Silica gel crystals of 3 to 6 mm must stay in a breather's chamber while air passes through both its ends. One part should serve both places, so 40,000 are needed a year.

All sizes are about the central axis. An M6 stud passes through the middle, and its shoulder, 9 mm across or more, clamps the part against a hub.

- Upper end: the hub is 12 mm across. An air opening surrounds it out to 32 mm, then a flat supporting ring from 32 to 36 mm.
- Lower end: the hub is 14.4 mm across at this face, and the opening reaches 29.5 mm. The part lies in a recess 38.5 mm across and 0.5 mm deep, and must not stand proud of it.

Four spokes, up to 3 mm wide, cross each opening. At least 50 mm² must stay open for air. Damp air reaches the lower one, and nothing may rust into the gel. It carries only the weight of 250 g of gel.

I pierce and blank it from 0.5 mm stainless steel 304, which lies flush in the lower recess and doesn't rust in damp air. Stamping suits a flat part with this many holes at 40,000 a year.

The disc is 36 mm across, the full width of the upper ring. In the 38.5 mm recess that leaves 1.25 mm all round, enough for the play of the 6.4 mm bore on the M6 stud.

The holes are 1.5 mm, half the smallest crystal. There are 72, in rings of 18, 24 and 30 at radii of 8.4, 11 and 13.6 mm. They lie between radius 7.65 and 14.35 mm, so they clear the larger hub and the smaller opening, and the part fits either end.

Together they open 127 mm². The spokes cover less than a quarter, which leaves well over the 50 mm² asked for. The narrowest web is 1.1 mm, more than twice the thickness, so it pierces cleanly.

CAD program (build123d, mm):

```python
"""Screen."""

from build123d import *

SCREEN_D, SCREEN_T, SCREEN_BORE, MESH_D = 36, 0.5, 6.4, 1.5
MESH_RINGS = [(8.4, 18), (11, 24), (13.6, 30)]  # radius and number of holes


def mesh_holes():
    return [place for radius, count in MESH_RINGS for place in PolarLocations(radius, count)]


holes = mesh_holes()
with BuildPart() as screen:
    with BuildSketch():
        Circle(SCREEN_D / 2)
        Circle(SCREEN_BORE / 2, mode=Mode.SUBTRACT)
        with Locations(holes):
            Circle(MESH_D / 2, mode=Mode.SUBTRACT)
    extrude(amount=SCREEN_T)

result = screen.part
```
